- Job: closes one end of a palletizer's top beam, joins it to a column, carries a shaft bearing and offers a lifting point.
- Datum: middle of the beam's top edge; x across, z up.
- Beam: steel channel 290 wide, its side walls 220 deep at this end.
- Column: flat steel face against the outer side, with M16 threads at x = ±115, z = -40 and -185. It is open only in a notch 132 wide, round the shaft and from there up to the top.
- Bearing: on the inner side, centred at x = 30, z = -80; four M14 screws at ±51 both ways, flange 15 thick. A 40 mm shaft passes through.
- Loads: 2.7 kN down on the bearing; 5.2 kN up at the lifting point, which takes a shackle pin of up to 22 mm.
- Room: up to 100 above the datum.
- Indoors, dusty and damp. 50 a year.

The column's face covers the two lower bearing screws from behind, so nuts won't fit there. The plate holds all four M14 threads itself. I take 16 mm S235: an M14 x 30 screw through the 15 mm flange finds 15 mm of thread, just over one diameter. The steel also welds to the beam.

The outline follows the channel, 290 wide and 220 deep, then rises to a peak about 76 mm above it. A 24 mm eye sits 30 mm up, which leaves about 33 mm of steel over the hole. Shear there is 5,200 / (2 x 33 x 16) = 5 MPa, so no separate eye bolt is needed.

The shaft gets a 50 mm hole, 5 mm clear all round, and the column screws get 17.5 mm holes. One laser cut makes the outline and holes; only the four bearing holes are tapped. Corners are rounded to 8 mm.

The part in FreeCAD (millimetres):

```python
"""Beam end plate."""

import FreeCAD as App
import Part
from FreeCAD import Vector

CLEAR = {4: 4.5, 5: 5.5, 6: 6.6, 8: 9, 10: 11, 12: 13.5, 14: 16, 16: 17.5, 20: 22}
HEIGHT = 3100
COLUMN_W = 290
HAUNCH_H = 220
BEAM_END_T, EYE_W, EYE_H, EYE_D = 16, 250, 75, 24
BEAM_BOLTS = [(x, z - HEIGHT) for x in (-115, 115) for z in (2915, 3060)]
LIFT_X = 30
LIFT_Z = 3020
SHAFT_HOLE = 50
UCF208_HOLES = [(x, y) for x in (-51, 51) for y in (-51, 51)]
UCF208_SCREW = 14


def shifted(points, dx, dy):
    return [(x + dx, y + dy) for x, y in points]


def outline(points, radius):
    """A polygon plate, with its corners rounded."""
    corners = [Vector(x, y, 0) for x, y in points]
    face = Part.Face(Part.makePolygon(corners + corners[:1]))
    plate = face.extrude(Vector(0, 0, BEAM_END_T))
    uprights = [e for e in plate.Edges if e.BoundBox.ZLength > BEAM_END_T / 2]
    return plate.makeFillet(radius, uprights)


def pierce(plate, points, d):
    return plate.cut([Part.makeCylinder(d / 2, BEAM_END_T + 2, Vector(x, y, -1)) for x, y in points])


LIFT_AXIS = (LIFT_X, LIFT_Z - HEIGHT)


def make_beam_end_plate():
    """Its peak is the lifting eye. Here y runs up from the datum, and z through the plate's thickness."""
    w = COLUMN_W / 2
    plate = outline([(-w, -HAUNCH_H), (w, -HAUNCH_H), (w, 0), (EYE_W / 2, 0), (0, EYE_H + 2), (-EYE_W / 2, 0), (-w, 0)], 8)
    plate = pierce(plate, [(0, EYE_H / 2.5)], EYE_D)
    plate = pierce(plate, [LIFT_AXIS], SHAFT_HOLE)
    plate = pierce(plate, BEAM_BOLTS, CLEAR[16])
    return pierce(plate, shifted(UCF208_HOLES, *LIFT_AXIS), UCF208_SCREW)


result = make_beam_end_plate()
Part.show(result)
```
